The holder joins a ball nut to the hollow rod that it pushes, and guides both inside the cylinder's body. The datum is the front face of the nut's flange.

From there the nut's 15 mm barrel reaches 20 mm forward. Its flange has four 3.4 mm holes on a 21 mm circle, 30° either side of the vertical. The rod is ground to 22 mm, has a 16 mm bore and ends in a 2 mm relief and 6 mm of M20 x 1. The body's bore is 30 mm H8, with keyways left and right, 8.4 mm wide and reaching 17 mm from the axis.

Use our acetal shoes (13 x 8 mm with round ends, 4.7 high) and a split guide ring 30 x 27 x 4. Loads are 235 N along the axis and 0.42 N m about it. Stay within 25 mm ahead of the datum. 2,000 a year.

Rod, nut and guide ring must share one axis, so their seats are turned in one chucking from 6061 bar; holes and pockets are milled afterwards. The holder is 29 mm across and 22 mm long. It clears the bore by 0.5 mm all round, and only ring and shoes touch.

The rod's ground outside enters a 22 mm pilot, 2.5 mm deep, and centres there rather than on its thread. The nut's barrel sits in a 15 mm bore and reaches on into the rod, which saves length. Four M3 holes, tapped 7 mm deep, take the nut's screws.

The shoes press by 0.09 mm into pockets whose floors lie 12 mm from the axis, 2 mm outside the rod's thread. They reach 16.7 mm, just short of the keyways' floors, and carry 14 N each. The ring's groove is 4.15 mm wide and lies behind the pockets, with 1.5 mm of metal between.

The model, in OpenSCAD:

```openscad
// Nut holder. z runs from its front end back toward the nut, so the datum lies at z = HOLDER_L; y is up.

$fn = 96;
eps = 0.01;

LEAD_IN = 0.3;
BODY_BORE = 30;
ROD_D = 22;
ROD_THREAD = 20;
NUT_D = 15;
NUT_PCD = 21;
NUT_ANGLES = [60, 120, 240, 300];
NUT_TAP_L = 7;
NUT_DRILL_L = 8.5;
HOLDER_D = 29;
HOLDER_L = 22;
HOLDER_PILOT_L = 2.5;  // the pilot centres the rod by its ground outside
HOLDER_THREAD_L = 7.5;
WEAR_ROOT = 27;
WEAR_GROOVE = 4.15;
WEAR_Z = 18.5;
SHOE_W = 8;
SHOE_L = 13;
SHOE_H = 4.7;
SHOE_Z = 8.5;
SHOE_FLOOR = 12;
SHOE_PRESS = 0.09;
M3_DRILL = 2.5;

function polar(radius, degrees) = [radius * cos(degrees), radius * sin(degrees)];

NUT_HOLES = [for (a = NUT_ANGLES) polar(NUT_PCD / 2, a)];

// Half of a round piece's section, from [diameter, z] corners.
module half_section(corners) {
    polygon([for (p = corners) [p[0] / 2, p[1]]]);
}

// A blind tapped hole that runs from z = 0 along +z, with the drill's point.
module tapped(d, drill, tap_l, drill_l) {
    rotate_extrude()
        half_section([
            [0, -eps], [d, -eps], [d, tap_l], [drill, tap_l],
            [drill, drill_l], [0, drill_l + 0.3 * drill]
        ]);
}

module washer(outside, bore, thickness) {
    linear_extrude(thickness)
        difference() {
            circle(d = outside);
            circle(d = bore);
        }
}

module slot(length, width) {
    hull()
        for (side = [1, -1])
            translate([side * (length - width) / 2, 0])
                circle(d = width);
}

c = LEAD_IN;
thread_end = HOLDER_PILOT_L + HOLDER_THREAD_L;
relief = thread_end + 2;

difference() {
    rotate_extrude()
        half_section([
            [ROD_D + 2 * c, 0], [HOLDER_D - 2 * c, 0], [HOLDER_D, c],
            [HOLDER_D, HOLDER_L - c], [HOLDER_D - 2 * c, HOLDER_L],
            [NUT_D + 2 * c, HOLDER_L], [NUT_D, HOLDER_L - c],
            [NUT_D, relief], [ROD_THREAD + 0.2, relief],
            [ROD_THREAD + 0.2, thread_end], [ROD_THREAD, thread_end],
            [ROD_THREAD, HOLDER_PILOT_L], [ROD_D, HOLDER_PILOT_L],
            [ROD_D, c]
        ]);

    translate([0, 0, WEAR_Z - WEAR_GROOVE / 2])
        washer(BODY_BORE, WEAR_ROOT, WEAR_GROOVE);

    for (p = NUT_HOLES)
        translate([p[0], p[1], HOLDER_L])
            rotate([180, 0, 0])
                tapped(3, M3_DRILL, NUT_TAP_L, NUT_DRILL_L);

    for (side = [1, -1])
        translate([side * SHOE_FLOOR, 0, SHOE_Z])
            rotate([0, side * 90, 0])
                linear_extrude(SHOE_H)
                    slot(SHOE_L - SHOE_PRESS, SHOE_W - SHOE_PRESS);
}
```
